- Purpose: closes the drive end of an electric motor, holds its front bearing and carries a 5 kg hydraulic pump.
- Datum: joint face with the housing, on the shaft axis; minus is towards the pump.
- Pump: face at -22 mm, pilot 82.55 mm, two M10 bolts 106.4 mm apart on the horizontal. Its shaft seal may weep oil, which must run out downward.
- Shaft seal: 62 mm outside, from -7 to 0 mm.
- Steel bearing bush: 69 mm outside, from 5.5 to 25 mm, tight at 140 °C.
- Housing: bore 113 mm, 12 mm deep, sealed by a 2 mm O-ring; eight M6 on a 138 mm circle, at 30° and 60° in each quarter. Its section is a round wall of 140 mm with six 14 mm ribs, 142 mm across, and a flat top 94 mm wide.
- Coolant: channels in the housing's wall open at the joint face. The shield shuts them through a 1 mm rubber gasket round its spigot, squeezed to 0.8 mm in a recess of the housing; 2 bar, proved at 6 bar.
- Room inside: winding bore 76.2 mm from 16.5 mm on; rotor at 27 mm.
- Torque: 85 N m peak.
- Wet, outdoors. Quantity: 1,500 yearly.

Pump pilot, seal seat and bearing seat must share one axis, which makes this a lathe part. I turn it from a slice of 6061-T6, then mill the outline and drill.

A 6 mm plate takes the housing's bolts, and its flat rear face backs the coolant gasket. Even 6 bar over the whole gasket adds only 390 N to each bolt. In front of it a twelve-sided hub, 123 mm across and 16 mm high, gives the M10 holes 17 mm of thread. Each bolt takes 800 N from 85 N m. The pilot bore is 82.59 mm and 15 mm deep.

Behind the plate, a 9 mm spigot holds the O-ring's groove. From it a neck of 75 mm reaches in to 25 mm, inside the end winding with 0.6 mm to spare all round and 2 mm short of the rotor. The bush is shrunk into the neck with 0.1 mm, which lasts to about 145 °C.

A 4 mm hole drains the pilot downward, just in front of the seal.

The part in FreeCAD (millimetres):

```python
"""Front shield. z runs along the shaft from the joint face, minus towards the pump; y points up."""

import math
import FreeCAD as App
import Part
from FreeCAD import Vector

FRAME = 142  # over the ribs
HALF = FRAME / 2  # also the shaft's height
WALL_D = 140  # the round wall between the ribs
BOLT_CIRCLE = 138
BOLT_ANGLES = [quarter + a for quarter in (0, 90, 180, 270) for a in (30, 60)]
RIB_AT = BOLT_CIRCLE / 4  # each rib carries a bolt
RIB_W = 14
TOP_W = 94  # the flat under the terminal box
RIB_EDGE_R, RIB_ROOT_R, TOP_EDGE_R = 1.5, 3.5, 3
FRONT_BORE = 113
PUMP_TAP = (10, 1.5, 17, 19.5)
CLEAR = {4: 4.5, 5: 5.5, 6: 6.6, 8: 8.5}
MOUTH = 0.3  # chamfer of a tapped hole
DRILL_POINT = 140
PLATE_T, HUB_H, HUB_AF, HUB_CORNER_R, SHIELD_EDGE = 6, 16, 123, 6, 0.5
FLANGE_X = -PLATE_T - HUB_H
PILOT_D, PILOT_PLAY, PILOT_DEPTH, PUMP_BOLTS = 82.55, 0.04, 15, 106.4  # SAE J744 A two-bolt flange
SPIGOT_L, SPIGOT_PLAY = 9, 0.06
GROOVE_W = 2.7
GROOVE_DEPTH = 1.5
GROOVE_AT = 3
FRONT_BEARING_X = 5.5
FRONT_NECK_D, FRONT_NECK_END, FRONT_WEB_D = 75, 25, 56
FRONT_BUSH_D, BUSH_SHRINK = 69, 0.1  # steel bushes carry the outer rings, and stay tight to 140 C
SEAL_D = 62
SEAL_W = 7
SEAL_X = FLANGE_X + PILOT_DEPTH
DRAIN_D, DRAIN_X = 4, SEAL_X - 2.5  # lets out what the pump's own seal weeps


def polar(r, angle):
    return r * math.cos(math.radians(angle)), r * math.sin(math.radians(angle))


def section(points):
    """Half a section about z, from (radius, z) points."""
    corners = [Vector(r, 0, z) for r, z in points]
    return Part.Face(Part.makePolygon(corners + corners[:1]))


def core_of(points):
    """The section of a bore, closed along the axis."""
    return section([(0, points[0][1]), *points, (0, points[-1][1])])


def revolved(face):
    return face.revolve(Vector(0, 0, 0), Vector(0, 0, 1), 360)


def point_of(d):
    return d / 2 / math.tan(math.radians(DRILL_POINT / 2))


def tapped(d, pitch, thread, drilled):
    """A blind tapped hole, down from z = 0."""
    core = (d - pitch) / 2
    return revolved(section([(0, 0), (d / 2 + MOUTH, 0), (d / 2, -MOUTH), (d / 2, -thread), (core, -thread), (core, -drilled), (0, -drilled - point_of(2 * core))]))


def drilled(d, depth):
    return revolved(section([(0, 0), (d / 2, 0), (d / 2, -depth), (0, -depth - point_of(d))]))


def bend(start, center, end):
    """The start, middle and end of a fillet's arc."""
    radius = (start - center).Length
    return start, center + (start + end - center * 2).normalize() * radius, end


def round_corner(before, at, after, radius):
    """The fillet between two straight edges that meet in a corner."""
    a, b = (before - at).normalize(), (after - at).normalize()
    half_angle = a.getAngle(b) / 2
    reach = radius / math.tan(half_angle)
    center = at + (a + b).normalize() * (radius / math.sin(half_angle))
    return bend(at + a * reach, center, at + b * reach)


def round_root(v, side):
    """The fillet from the round wall to a rib's edge at y = v, on the given side of that edge."""
    y = v + side * RIB_ROOT_R
    r = WALL_D / 2 + RIB_ROOT_R
    center = Vector(math.sqrt(r**2 - y**2), y, 0)
    return bend(center * (WALL_D / 2 / r), center, Vector(center.x, v, 0))


def mirrored(arcs, sx, sy):
    """The arcs on the other side, still counterclockwise."""
    return [tuple(Vector(sx * p.x, sy * p.y, 0) for p in reversed(arc)) for arc in reversed(arcs)]


def joined(arcs):
    """A face with these rounded corners, joined by straight edges or by the round wall."""
    edges = []
    for arc, following in zip(arcs, arcs[1:] + arcs[:1]):
        edges.append(Part.Arc(*arc).toShape())
        a, b = arc[2], following[0]
        if all(abs(p.Length - WALL_D / 2) < 1e-6 for p in (a, b)):
            edges.append(Part.Arc(a, (a + b).normalize() * (WALL_D / 2), b).toShape())
        else:
            edges.append(Part.LineSegment(a, b).toShape())
    return Part.Face(Part.Wire(edges))


def chamfer_bottom(solid, z):
    return solid.makeChamfer(SHIELD_EDGE, [e for e in solid.Edges if e.CenterOfMass.z < z + 0.01])


BOLTS = [polar(BOLT_CIRCLE / 2, a) for a in BOLT_ANGLES]


def frame_outline():
    """The housing's section, which this shield repeats: a round wall, six ribs and a flat top."""
    near, far = RIB_AT - RIB_W / 2, RIB_AT + RIB_W / 2
    far_root = math.sqrt((WALL_D / 2) ** 2 - far**2)
    near_tip, far_tip = Vector(HALF, near, 0), Vector(HALF, far, 0)
    top_root, top_edge = Vector(far_root, far, 0), Vector(TOP_W / 2, HALF, 0)
    rib = [
        round_root(near, -1),
        round_corner(Vector(0, near, 0), near_tip, far_tip, RIB_EDGE_R),
        round_corner(near_tip, far_tip, Vector(0, far, 0), RIB_EDGE_R),
        round_root(far, 1)[::-1],
    ]
    foot = [tuple(Vector(p.y, -p.x, 0) for p in arc) for arc in rib]
    top = [
        round_corner(far_tip, top_root, top_edge, RIB_ROOT_R),
        round_corner(top_root, top_edge, Vector(-TOP_W / 2, HALF, 0), TOP_EDGE_R),
    ]
    right = foot + mirrored(rib, 1, -1) + rib[:3] + top
    return joined(right + mirrored(right, -1, 1))


def spigot(bore, way):
    """A shield's spigot with its O-ring groove, from the mating face to the tip."""
    r, floor = (bore - SPIGOT_PLAY) / 2, bore / 2 - GROOVE_DEPTH
    return [(x, way * z) for x, z in ((r, 0), (r, GROOVE_AT), (floor, GROOVE_AT), (floor, GROOVE_AT + GROOVE_W), (r, GROOVE_AT + GROOVE_W), (r, SPIGOT_L - 1), (r - 0.5, SPIGOT_L))]


SEAL_SEAT = SEAL_D / 2
PILOT_R = (PILOT_D + PILOT_PLAY) / 2
FRONT_SEAT = (FRONT_BUSH_D - BUSH_SHRINK) / 2
FRONT_OUTSIDE = [*spigot(FRONT_BORE, 1), (FRONT_NECK_D / 2, SPIGOT_L), (FRONT_NECK_D / 2, FRONT_NECK_END - 1), (FRONT_NECK_D / 2 - 1, FRONT_NECK_END)]
FRONT_INSIDE = [  # pump pilot, seal seat, web, the bush's seat
    (PILOT_R + 0.5, FLANGE_X), (PILOT_R, FLANGE_X + 0.5), (PILOT_R, SEAL_X), (SEAL_SEAT + 0.4, SEAL_X), (SEAL_SEAT, SEAL_X + 1),
    (SEAL_SEAT, SEAL_X + SEAL_W), (FRONT_WEB_D / 2, SEAL_X + SEAL_W), (FRONT_WEB_D / 2, FRONT_BEARING_X), (FRONT_SEAT, FRONT_BEARING_X),
    (FRONT_SEAT, FRONT_NECK_END - 1), (FRONT_SEAT + 0.5, FRONT_NECK_END)]
DRAIN = App.Placement(Vector(0, -HUB_AF / 2, DRAIN_X), App.Rotation(Vector(1, 0, 0), 90))
DRAIN_L = HUB_AF / 2 - PILOT_R + 1
PUMP_HOLES = [(-PUMP_BOLTS / 2, 0), (PUMP_BOLTS / 2, 0)]


def hub_outline():
    corner_r = HUB_AF / 2 / math.cos(math.radians(15))
    points = [Vector(*polar(corner_r, 15 + 30 * i), 0) for i in range(12)]
    return joined([round_corner(points[i - 1], points[i], points[(i + 1) % 12], HUB_CORNER_R) for i in range(12)])


plate = chamfer_bottom(frame_outline().extrude(Vector(0, 0, -PLATE_T)), -PLATE_T)
hub = chamfer_bottom(hub_outline().extrude(Vector(0, 0, FLANGE_X)), FLANGE_X)
shield = plate.fuse(hub).removeSplitter()
shield = shield.fuse(revolved(core_of(FRONT_OUTSIDE))).removeSplitter()
shield = shield.cut(revolved(core_of(FRONT_INSIDE)))
for x, y in BOLTS:
    shield = shield.cut(Part.makeCylinder(CLEAR[6] / 2, PLATE_T + 2, Vector(x, y, -PLATE_T - 1)))
for x, y in PUMP_HOLES:
    place = App.Placement(Vector(x, y, FLANGE_X), App.Rotation(Vector(1, 0, 0), 180))
    shield = shield.cut(tapped(*PUMP_TAP).transformed(place.toMatrix()))
shield = shield.cut(drilled(DRAIN_D, DRAIN_L).transformed(DRAIN.toMatrix()))

result = shield.removeSplitter()
Part.show(result)
```
